A rubber end seal on a rail carriage needs a stiff backing that its fasteners can clamp without crushing rubber. Please design that backing.

It lies flat on a plastic cap 42 mm wide and 24 mm high with 1 mm chamfers at the top corners. Measure y from the cap's middle and z from its lower edge. Two M2.5 pan head screws pass at y ±18.5, z 8.8, each clamping with about 200 N. An M6 grease fitting or plug passes at y 0, z 19.4 and bears on the same face.

The rail is 20 mm wide and its top is at z 12.9. The seal's flexing lip and the groove round it take up 1.7 mm beyond the rail, and nothing stiff may stand there. Rubber will be vulcanised onto the part and should wrap its outer edge. Coolant mist is present. Quantity: 200,000 a year.

A flat plate blanked from 1 mm DC01 strip in one stroke is enough, because it only spreads clamping force. Phosphating lets the rubber bond.

The outline stays 0.9 mm inside the cap's edge, which leaves room for rubber round it. The rail opening is 23.4 mm wide and reaches z 14.6, 1.7 mm clear of the rail.

The fastener passages, 2.7 mm for the screws and 6.2 mm for the grease fitting, are slots open to the edge. As closed holes they would leave webs of about 0.25 mm at the screws and 0.6 mm at the fitting, thinner than the sheet and not fit for blanking. Between the rail opening and the fitting's slot, 1.7 mm of steel remains. Outer corners are rounded to 0.5 mm for the punch.

CAD program (FreeCAD, mm):

```python
"""Seal carrier."""

import FreeCAD as App
import Part
from FreeCAD import Vector

RAIL_W = 20
RAIL_H = 17.5
MOUNTED_H, GAP = 30, 4.6  # top and underside of the carriage above the rail's base
HEIGHT, RAIL_TOP = MOUNTED_H - GAP, RAIL_H - GAP
ROW_Z = 8.8
EDGE = 1
SCREW_HOLE = 2.7
LEG_SCREW_Y = 18.5
CAP_W = 42
CAP_H = 24
PORT_Z = HEIGHT - 6
SEAL_INSET = 0.1
LIP_RELIEF = 1.7  # from the rail to the rim of the groove round the lip
CARRIER_T, RIM, PORT_HOLE = 1, 0.8, 6.2


def end_outline(inset=0):
    """The outline that cap, seal and carrier share."""
    y = CAP_W / 2 - inset
    bottom, top = inset, CAP_H - inset
    points = [
        Vector(0, -y, bottom),
        Vector(0, y, bottom),
        Vector(0, y, top - EDGE),
        Vector(0, y - EDGE, top),
        Vector(0, -y + EDGE, top),
        Vector(0, -y, top - EDGE),
    ]
    return Part.Face(Part.makePolygon(points + points[:1]))


def slot(centre, end, width):
    """Slot with a round bottom about centre, open at end."""
    along = (end - centre).normalize() * (width / 2)
    across = Vector(1, 0, 0).cross(along)
    a, b = centre + across, centre - across
    c, d = end - across, end + across
    return Part.Face(Part.Wire([
        Part.Arc(a, centre - along, b).toShape(),
        Part.LineSegment(b, c).toShape(),
        Part.LineSegment(c, d).toShape(),
        Part.LineSegment(d, a).toShape(),
    ]))


def notches(port_w, screw_w):
    """Open slots from the edge to the grease port and to both end screws."""
    slots = [slot(Vector(0, 0, PORT_Z), Vector(0, 0, CAP_H), port_w)]
    for side in (-1, 1):
        slots.append(slot(Vector(0, side * LEG_SCREW_Y, ROW_Z),
                          Vector(0, side * CAP_W / 2, ROW_Z), screw_w))
    return slots


thickness = Vector(CARRIER_T, 0, 0)
inset = SEAL_INSET + RIM

groove_w, groove_top = RAIL_W + 2 * LIP_RELIEF, RAIL_TOP + LIP_RELIEF
groove = Part.makeBox(CARRIER_T, groove_w, 2 * groove_top, Vector(0, -groove_w / 2, -groove_top))
groove = groove.makeFillet(2, [e for e in groove.Edges if e.BoundBox.XLength > CARRIER_T / 2])

carrier = end_outline(inset).extrude(thickness)
carrier = carrier.cut(groove)
for notch in notches(PORT_HOLE, SCREW_HOLE):
    carrier = carrier.cut(notch.extrude(thickness))
carrier = carrier.removeSplitter()


def on_rim(edge):
    """True for the edges through the thickness that lie on the outer outline."""
    c = edge.CenterOfMass
    return edge.BoundBox.XLength > CARRIER_T / 2 and (
        abs(abs(c.y) - (CAP_W / 2 - inset)) < 0.01
        or abs(c.z - inset) < 0.01
        or abs(c.z - (CAP_H - inset)) < 0.01
    )


carrier = carrier.makeFillet(CARRIER_T / 2, [e for e in carrier.Edges if on_rim(e)])

result = carrier
Part.show(result)
```
